Wanted: 6,000 ornamental daisies a year, two for each garden birdhouse.

- Each is carried by a painted mild steel wire, 1.8 mm thick, that runs straight behind the flower's centre. The wire may cross at any angle to the petals.
- Datum: the flower's back face, where the wire touches. Behind one flower a wooden lintel stands 1.9 mm away, so nothing may project backward.
- Room: 55 mm across, beyond which one flower meets the house wall; 5 mm to the front.
- The centre will be painted another colour by hand and needs an edge to paint to.
- It should read as a daisy from two metres.
- Fingers and sleeves will catch it; tips must not be pointed.
- Rain and frost, all year. The flower is a decoration on a low-priced article, so no handwork in shaping it.

Soft DC01 steel sheet, 0.5 mm thick, can be blanked and embossed in a press and spot-welded to the wire. At 6,000 a year that suits a small die and needs no hand-shaping.

The flower is 50 mm across with fourteen petals, each about 6.7 mm at its widest and separate down to 9 mm from the centre. The petal tips have a 2.2 mm radius.

Flat petals this thin would bend easily and look dull. Each therefore has a rounded rib, 0.8 mm high at its middle and fading out at both ends. All relief rises to the front, so the back stays clear of the lintel.

A 0.3 mm bead, 15 mm in diameter, rings the centre as the edge for the painter. Inside it about 13 mm stays flat, so the wire finds a seat at any angle. Paint goes on after welding.

The part in CadQuery (millimetres):

```python
"""Daisy."""

import math

import cadquery as cq

SHEET = 0.5
PETALS, CENTRE_D, BEAD_R, BEAD_H = 14, 15, 0.8, 0.3
PETAL = [(9, -1.5, 0.4), (21, -3.8, 8), (27, 0, 2.2), (21, 3.8, 8), (9, 1.5, 0.4)]
RIB_FROM, RIB_TO, RIB_R, RIB_H = 7, 24, 3, 0.8


def space_above(z):
    return cq.Workplane("XY", origin=(0, 0, z)).box(60, 60, 10, centered=(True, True, False))


def petal_rib(skin):
    """A boat-shaped emboss along +x, on the punch (skin 0) or on top of the sheet."""
    axis_z, end_z = RIB_H - RIB_R, skin - 0.1
    return (
        cq.Workplane("XZ")
        .moveTo(RIB_FROM, end_z)
        .threePointArc(((RIB_FROM + RIB_TO) / 2, skin + RIB_H), (RIB_TO, end_z))
        .lineTo(RIB_TO, axis_z)
        .lineTo(RIB_FROM, axis_z)
        .close()
        .revolve(360, (0, axis_z, 0), (1, axis_z, 0))
        .intersect(space_above(skin))
    )


def daisy_corners():
    points = []
    for k in range(PETALS):
        a = math.radians(360 * k / PETALS)
        for x, y, _ in PETAL:
            points.append((x * math.cos(a) - y * math.sin(a), x * math.sin(a) + y * math.cos(a)))
    return points


def daisy_relief(skin):
    """A bead round the flat centre, which is welded to the wire, and the rib of each petal."""
    relief = (
        cq.Workplane("XZ")
        .moveTo(CENTRE_D / 2, BEAD_H - BEAD_R)
        .circle(BEAD_R + skin)
        .revolve(360, (0, 0, 0), (0, 1, 0))
        .intersect(space_above(skin))
    )
    rib = petal_rib(skin)
    for k in range(PETALS):
        relief = relief.union(rib.rotate((0, 0, 0), (0, 0, 1), 360 * k / PETALS))
    return relief


piece = cq.Workplane("XY").polyline(daisy_corners()).close().extrude(SHEET)

# The petals are symmetric, so each radius belongs to one distance from the centre
for x, y, r in PETAL[:3]:
    piece = (
        piece.edges("|Z")
        .filter(lambda e: abs(math.hypot(e.Center().x, e.Center().y) - math.hypot(x, y)) < 0.001)
        .fillet(r)
    )

result = piece.union(daisy_relief(SHEET)).cut(daisy_relief(0))
```
